This member ties the base frame of a desktop robot together across its width. One design serves in four places, low and high, front and rear, so twelve are needed a year. Measured from its middle, 20 mm square neighbours meet it with their centres 80 mm to each side, and in three of the places corner brackets take M4 screws at 57.5 mm. Covers 180 mm wide end flush with it and are held to the upper ones by M4 screws at 0, 30 or 55 mm, in the top or the outer face. The front cover's lower edge has a tongue 5.8 mm wide, 3 mm deep and 120 mm long, which needs a groove along the middle of the lower front one's top. Rubber feet 16 mm across are stuck beneath the lower ones at 80 mm. It works indoors, and at worst one member carries the whole 3.3 kg robot, about 32 N, when somebody lifts it there.

The load is small; the awkward demand is that screws arrive on different faces and at different places from one position to the next. Drilled and tapped bar would need four versions, one of them grooved, or holes that are mostly unused. I take 20 × 20 mm slotted profile in 6063-T6, saw it to 180 mm and anodise it black. Each face has a 6.2 mm slot that opens to 11 mm behind a 1.8 mm lip, so an M4 slot nut can sit at 0, 30, 55 or 57.5 mm without any drilling. The same slot takes the front cover's tongue, with 0.2 mm to each side. The 20 mm section lies flush with its neighbours, and the 180 mm length with the covers. A 4.2 mm bore runs through the core. Sawing is the only cutting step, which suits twelve pieces a year, and the nuts' positions are set at assembly.

The part in CadQuery (millimetres):

```python
"""Cross rail. It stands on end here: its length runs along z, with the origin at its middle."""

import cadquery as cq

PROFILE, SLOT, SLOT_LIP, SLOT_ROOM, SLOT_DEEP, PROFILE_BORE = 20, 6.2, 1.8, 11, 6.1, 4.2  # 20 x 20 profile, slot 6
BASE_W = 180


def both(half):
    """A whole outline from its right half."""
    return half + [(-u, v) for u, v in half[::-1]]


def profile_outline():
    half, lip = PROFILE / 2, PROFILE / 2 - SLOT_LIP
    floor = half - SLOT_DEEP
    flank = [(half - 1, half), (SLOT / 2, half), (SLOT / 2, lip), (SLOT_ROOM / 2, lip), (SLOT_ROOM / 2, lip - 1.6), (floor - 1.1, floor)]
    points, out = both(flank), []
    for _ in range(4):
        out, points = out + points, [(-v, u) for u, v in points]
    return out


length = BASE_W

rail = (
    cq.Workplane("XY")
    .polyline(profile_outline())
    .close()
    .extrude(length / 2, both=True)
    .faces(">Z")
    .workplane(origin=(0, 0, 0))
    .hole(PROFILE_BORE)
)

result = rail
```
